This screw closes a cable clamp with 2 N m from a size 2 cross driver or a flat blade. Its tip stands on a fixed copper bar, from which all heights are measured. It draws up a steel cage with an M5 x 0.8 thread 2.45 mm long; that thread lies 0.3 to 2.75 mm above the bar when the clamp is open, on its plastic stop, and 7.8 mm higher when shut. A plastic rim with a 6.8 mm opening, 16.6 mm above the bar, has to keep the screw in. Somebody will go on unscrewing after the clamp is open, and that must not force the plastic apart. Quantity: 800,000 a year.

Unscrewing too far decides the lower end. The tip is plain, 3.8 mm in diameter, and the thread starts at 1.8 mm, so 0.95 mm of thread overlaps when the cage is on its stop. Shank and head measure 11.5 + 3.7 = 15.2 mm, which leaves the screw 1.4 mm of float below the rim. It therefore climbs out of the thread and spins free.

The thread runs to 10.7 mm, just past the shut cage's 10.55 mm. An 8 mm head can't pass the 6.8 mm rim. It has a cross 5 mm wide and 2.7 mm deep, and a slot 1.2 mm wide and 1.3 mm deep, so either driver fits.

Boron steel is cold headed, rolled and hardened to 32 HRC, then zinc plated and passivated yellow. At 2 N m the thread's 4 mm core sees about 160 MPa in torsion.

The part in FreeCAD (millimetres):

```python
"""Terminal screw."""

import FreeCAD as App
import Part
from FreeCAD import Vector

PLAY, LEAD_IN = 0.2, 0.5
DRIVE_W, CROSS_L, CORE_D, RAY_W, RAY_L = 1.2, 5, 3, 1.6, 4.4
HEAD_D, HEAD_H, CROSS_DEPTH, CORE_FOOT, CORE_DEPTH, SLOT_DEPTH = 8, 3.7, 2.7, 2, 3, 1.3
THREAD, PITCH, SHANK, BLANK_D = 5, 0.8, 11.5, 4.5  # ISO metric M5
DOG_D = 3.8
DOG_L = 1.8

Z = Vector(0, 0, 1)


def cross_recess():
    """For a size 2 driver of ISO 8764 type Z: four wings, and four ribs between them."""
    parts = []
    for turn in (0, 90):
        wing = Part.makeBox(CROSS_L, DRIVE_W, CROSS_DEPTH, Vector(-CROSS_L / 2, -DRIVE_W / 2, 0))
        parts.append(wing.rotated(Vector(), Z, turn))
        outline = Part.makePolygon([Vector(RAY_L / 2, 0, 0), Vector(0, RAY_W / 2, 0), Vector(-RAY_L / 2, 0, 0),
                                    Vector(0, -RAY_W / 2, 0), Vector(RAY_L / 2, 0, 0)])
        rib = Part.Face(outline).extrude(Z * CROSS_DEPTH)
        parts.append(rib.rotated(Vector(), Z, turn + 45))
    return parts[0].multiFuse(parts[1:]).removeSplitter()


top = SHANK + HEAD_H
half = [(0, 0), (DOG_D / 2, 0), (DOG_D / 2, DOG_L - LEAD_IN), (THREAD / 2, DOG_L), (THREAD / 2, SHANK - PITCH),
        (BLANK_D / 2, SHANK - PITCH), (BLANK_D / 2, SHANK), (HEAD_D / 2, SHANK), (HEAD_D / 2, top),
        (CORE_D / 2, top), (CORE_FOOT / 2, top - CROSS_DEPTH), (0, top - CORE_DEPTH), (0, 0)]
profile = Part.Face(Part.makePolygon([Vector(x, 0, z) for x, z in half]))
screw = profile.revolve(Vector(), Z, 360)

# both rims of the head, and the corner under it
rims = [e for e in screw.Edges if isinstance(e.Curve, Part.Circle)
        and e.Curve.Radius > DOG_D / 2 and e.Curve.Center.z > SHANK - PITCH / 2]
screw = screw.makeFillet(PLAY, rims)

screw = screw.cut(cross_recess().translated(Vector(0, 0, top - CROSS_DEPTH)))
# the slot runs out past the head at both ends
slot = Part.makeBox(2 * HEAD_D, DRIVE_W, 2 * SLOT_DEPTH, Vector(-HEAD_D, -DRIVE_W / 2, top - SLOT_DEPTH))
screw = screw.cut(slot).removeSplitter()

result = screw
Part.show(result)
```
